When the crossbar of a circuit breaker turns through 20 degrees to open or close the contacts, a link has to carry that movement to the auxiliary switch, and this part joins the link to the bar. Measured from the crossbar's pivot, the bar's front face lies 15 forward and is flat from 65 to 89 up, while the link's pin belongs 27 forward and 72 up. The pin is 6 in diameter with 7.6 between head and clip, the link is 3 thick with an eye 12 across, and the switch's eight contact leaves press on its rotor with at most 12 N in all, though the bar stops hard; we build 300 breakers a year.

Position matters more here than strength, because the place of the eye sets when the switch changes over. I laser-cut the ear from 4 mm S235, which welds to the crossbar, and drill and ream its 6 mm eye. It is painted with the bar, with the eye masked.

The 4 mm of ear and 3 of link leave 0.6 of play between the pin's head and clip. The eye stands 12 in front of the bar's face, so the link's rounded end, 6 in radius, clears the bar by 6. A 14 mm outside diameter leaves 4 mm of steel round the pin.

The shank keeps the same 14 mm down to the weld. Its root then lies from 65 to 79 above the pivot, wholly on the flat of the bar and clear of its rounded corner.

The part in OpenSCAD (millimetres):

```openscad
// Switch ear. From its eye, which takes the auxiliary switch's link.

$fn = 96;

BAR_AT = [249, 397];
BAR = 32;
CRANK_T = 4;
SWITCH_EAR = [277, 392];
SWITCH_PIN_D = 6;
EYE_D = 14;

eps = 0.01;

root = BAR_AT[0] + BAR / 2 - SWITCH_EAR[0];

module profile() {
    difference() {
        union() {
            translate([root, -EYE_D / 2]) square([-root, EYE_D]);
            circle(d = EYE_D);
        }
        circle(d = SWITCH_PIN_D);
    }
}

rotate([90, 0, 90])
    linear_extrude(CRANK_T, center = true)
        profile();
```
